Two steel rods work the tray lock in each deck of a shaking incubator. One hangs under the moving table and carries the hooks; the other lies on the chamber floor and releases them. Each turns in two plain bearings, and we want one bearing for all four places.

Both rods are 10 mm in diameter, with their axis 5.1 mm from a flat mounting face. Their ends are bent or carry welded parts, so nothing can be threaded on. Under the table, a hook's side face stands 8 mm from the bearing's middle, measured along the rod. Table and floor can be threaded to suit.

The rods turn by less than 30°, several times a day. At 400 rpm a loaded tray of 24.4 kg, at 21.9 m/s², pulls on two hooks, which puts about 270 N on each bearing, across the rod and parallel to the face. No grease; spills, 70% ethanol and 65 °C are normal. 4,800 a year.

Since nothing can be threaded over the rods, the bearing is a block with a channel open towards its mounting face. It is laid over the rod and screwed down, and the face closes the channel.

- **Material:** acetal runs dry on steel and stands ethanol. The pressure is only 270 N / (10 × 15 mm) = 1.8 MPa.
- **Process:** the profile is cut from 15 mm plate and the screw holes are drilled across it, so no mould is needed.
- **Channel:** 10.2 mm wide with a round end, which gives the rod 0.2 mm of play. Centred, the rod is 0.1 mm off the mounting face, but it can take up the play and touch: the lower rod rests on the floor, steel on steel, which its light load and few short turns allow.
- **Width, 15 mm:** this leaves 0.5 mm beside the hook, so the bearings also keep the hook rod from wandering sideways.
- **Body, 38 × 15 mm:** 4.8 mm of acetal remains over the rod. Two M5 screws, one on each side, stand 12 mm from its axis, with about 4 mm between their holes and the channel.

The model, in FreeCAD:

```python
"""Saddle."""

import FreeCAD as App
import Part
from FreeCAD import Vector

SIDES = (-1, 1)
LOCK_ROD = 10
SADDLE_W, SADDLE_L, SADDLE_H, SADDLE_SCREW_Y, SADDLE_AXIS = 15, 38, 15, 12, LOCK_ROD / 2 + 0.1


def across(x, y, z):
    """The point (y, z) of the plane at x."""
    return Vector(x, y, z)


def holes(spots, d, depth=5):
    """Holes that reach depth to both sides of the XY plane."""
    return [Part.makeCylinder(d / 2, 2 * depth, Vector(x, y, -depth)) for x, y in spots]


x = -SADDLE_W / 2
r = (LOCK_ROD + 0.2) / 2
outline = Part.makePolygon([
    across(x, -r, SADDLE_AXIS),
    across(x, -r, 0),
    across(x, -SADDLE_L / 2, 0),
    across(x, -SADDLE_L / 2, SADDLE_H),
    across(x, SADDLE_L / 2, SADDLE_H),
    across(x, SADDLE_L / 2, 0),
    across(x, r, 0),
    across(x, r, SADDLE_AXIS),
])
arc = Part.Arc(
    across(x, r, SADDLE_AXIS),
    across(x, 0, SADDLE_AXIS + r),
    across(x, -r, SADDLE_AXIS),
).toShape()
profile = Part.Face(Part.Wire(outline.Edges + [arc]))

saddle = profile.extrude(Vector(SADDLE_W, 0, 0))
saddle = saddle.cut(holes([(0, s * SADDLE_SCREW_Y) for s in SIDES], 5.5, SADDLE_H))

result = saddle
Part.show(result)
```
